A dial turns on the rim of a pump housing and must not lift off. We need the piece that closes it from below, once the dial is in place.

Heights are from the rim's underside. The rim is 53 mm across and the housing below it 51 mm; the piece comes up over the housing from its lower end. The dial is PP. Its skirt ends at height 0, is 53.4 mm inside and 56 mm outside, and has 32 shallow flutes. Four notches in its edge, each centred on a flute, are 19 mm wide at the edge, 16.3 mm at the top and 3 mm high. Scale marks on show in the housing's window begin at -5 and must stay visible.

A hard pull on the plunger lifts the dial with 100 N, acting 17 mm off the axis. In use a detent holds the piece against the rim with about 5 N while the dial turns. It sees steam at 121 °C. We build 10,000 dispensers a year, with one in each.

The ring has to hold 100 N under a narrow rim, yet turn freely round the housing. Its bore is 51.4 mm, which leaves 0.2 mm all round the 51 mm body and puts 0.8 mm of ring under the rim. That is 131 mm² of contact. The pull is off-centre, but even if a quarter of the circle takes it all, the pressure is about 3 MPa.

It is moulded in PP, the dial's own material, so that the two can be welded. A weld needs no screws or snaps in a skirt only 1.3 mm thick.

Four tabs fill the skirt's notches. They key the ring, so its flutes line up with the dial's and the grip runs on over the seam. Their sloping flanks guide them home before welding.

The ring is 3 mm high below the seam, which leaves 2 mm between it and the scale marks. Its lower outer edge is bevelled.

The part in CadQuery (millimetres):

```python
"""Collar ring."""

from math import cos, radians, sin
import cadquery as cq

PLAY = 0.2
FLUTE_DEPTH = 0.2
HOUSING_R = 25.5
RIM_R = 26.5
GUIDE_R = 20
RING_Z = 218
SEAM_Z = 221
COLLAR_TOP = 230.5
COLLAR_R = 28
COLLAR_FLUTES = 32
TABS, TAB_FOOT, TAB_TOP, TAB_H = 4, 19, 16.3, 3
SKIRT_R = RIM_R + PLAY


def polar(r, angle):
    return r * cos(radians(angle)), r * sin(radians(angle))


def fluted(r, z, depth=FLUTE_DEPTH):
    """A ring of shallow flutes between crests at this radius; one flute faces -y."""
    step = 360 / COLLAR_FLUTES
    middle_r = r * cos(radians(step / 2)) - depth
    ring = cq.Workplane("XY", origin=(0, 0, z)).moveTo(*polar(r, -90 - step / 2))
    for k in range(COLLAR_FLUTES):
        angle = k * step - 90
        ring = ring.threePointArc(polar(middle_r, angle), polar(r, angle + step / 2))
    return ring.close()


def collar_grip():
    """The flutes that run over collar and ring; z = 0 at their seam."""
    wires = [fluted(r, z - SEAM_Z).val() for r, z in ((COLLAR_R + 0.05, RING_Z), (COLLAR_R - 0.1, COLLAR_TOP))]
    return cq.Workplane(obj=cq.Solid.makeLoft(wires, True))


def collar_tabs(inside):
    """The four tabs that key the ring to the collar."""
    tab = (
        cq.Workplane("YZ", origin=(GUIDE_R, 0, 0))
        .polyline([(-TAB_FOOT / 2, 0), (TAB_FOOT / 2, 0), (TAB_TOP / 2, TAB_H), (-TAB_TOP / 2, TAB_H)])
        .close()
        .extrude(COLLAR_R + 1 - GUIDE_R)
        .cut(cq.Workplane("XY").circle(inside).extrude(2 * TAB_H, both=True))
        .rotate((0, 0, 0), (0, 0, 1), 180 / TABS)
    )
    tabs = tab
    for k in range(1, TABS):
        tabs = tabs.union(tab.rotate((0, 0, 0), (0, 0, 1), 360 * k / TABS))
    return tabs


ring = (
    cq.Workplane("XZ")
    .polyline([
        (HOUSING_R + PLAY, 0),
        (HOUSING_R + PLAY, RING_Z - SEAM_Z),
        (COLLAR_R - 0.7, RING_Z - SEAM_Z),
        (COLLAR_R + 0.5, RING_Z - SEAM_Z + 1),
        (COLLAR_R + 0.5, 0),
    ])
    .close()
    .revolve(360, (0, 0, 0), (0, 1, 0))
    .union(collar_tabs(SKIRT_R))
    .intersect(collar_grip())
)

result = ring
```
